- Joins a linear actuator to the front of a robot hand's ram, and keeps a bearing in the ram.
- Datum: ram axis on its front face. The face is 90 mm across, with six M4 threads on an 80 mm circle; two of them lie 30° either side of the line to the actuator.
- The bearing's outer ring, 70 mm across, lies flush with the face and must not come out. Its inner ring turns.
- A flange 63 mm across turns in front of the bearing, from 1.5 to 17 mm ahead of the face.
- The actuator runs parallel to the ram, 72 mm from its axis. Its rod ends level with the face and has an M8 thread.
- Force: 1,200 N either way, 1,500 N peak.
- Splashes and dust. Yearly need: 40.

Both jobs lie in one plane, so a flat plate does them: a ring over the ram's face with a tongue out to the rod. I laser-cut it from 8 mm 6061.

The ring's bore is 64.5 mm. That covers 2.75 mm of the bearing's outer ring all round and leaves 0.75 mm to the turning flange.

The tongue is 30 mm wide and blends into the ring with 8 mm radii. Where it becomes narrow, 22 mm from the rod, the peak force gives 1,500 × 22 / (30 × 8² / 6) = 103 MPa, against a yield of about 276. When the rod pushes, it pries the cap off the ram. The rod acts 37 mm outside the line of the two nearest M4 screws, and the cap heels on the ram's face behind them. Even if it heels only 15 mm behind, each screw carries 1,500 × (37 + 15) / 15 / 2 = 2,600 N, which it can hold: the proof load of an M4 in class 8.8 is about 5.1 kN. The rod's hole is 9 mm, so an actuator slightly out of line isn't forced sideways.

The part in OpenSCAD (millimetres):

```openscad
// Ram cap.

$fn = 192;

RAM_HEAD_D = 90;
RAM_PCD = 80;
RAM_CAP_T = 8;
TOOL_FLANGE = 63;
ACTUATOR_Z = -72;
CLEARANCE_M4 = 4.5;
CLEARANCE_M8 = 9;
eps = 0.01;

function polar(r, angle) = [r * cos(angle), r * sin(angle)];

function ring_of(pcd, n, start = 0) =
    [for (k = [0 : n - 1]) polar(pcd / 2, start + 360 * k / n)];

// Holes through the cap.
module drill(points, d) {
    for (p = points)
        translate([p[0], p[1], -eps])
            cylinder(d = d, h = RAM_CAP_T + 2 * eps);
}

module outline() {
    // Fillets where the arm meets the round head.
    offset(r = -8) offset(delta = 8) {
        circle(r = RAM_HEAD_D / 2 + 2);
        hull() {
            circle(d = 30);
            translate([ACTUATOR_Z, 0]) circle(d = 30);
        }
    }
}

module cap() {
    difference() {
        linear_extrude(height = RAM_CAP_T) outline();
        drill([[0, 0]], TOOL_FLANGE + 1.5);
        drill(ring_of(RAM_PCD, 6, 30), CLEARANCE_M4);
        drill([[ACTUATOR_Z, 0]], CLEARANCE_M8);
    }
}

cap();
```
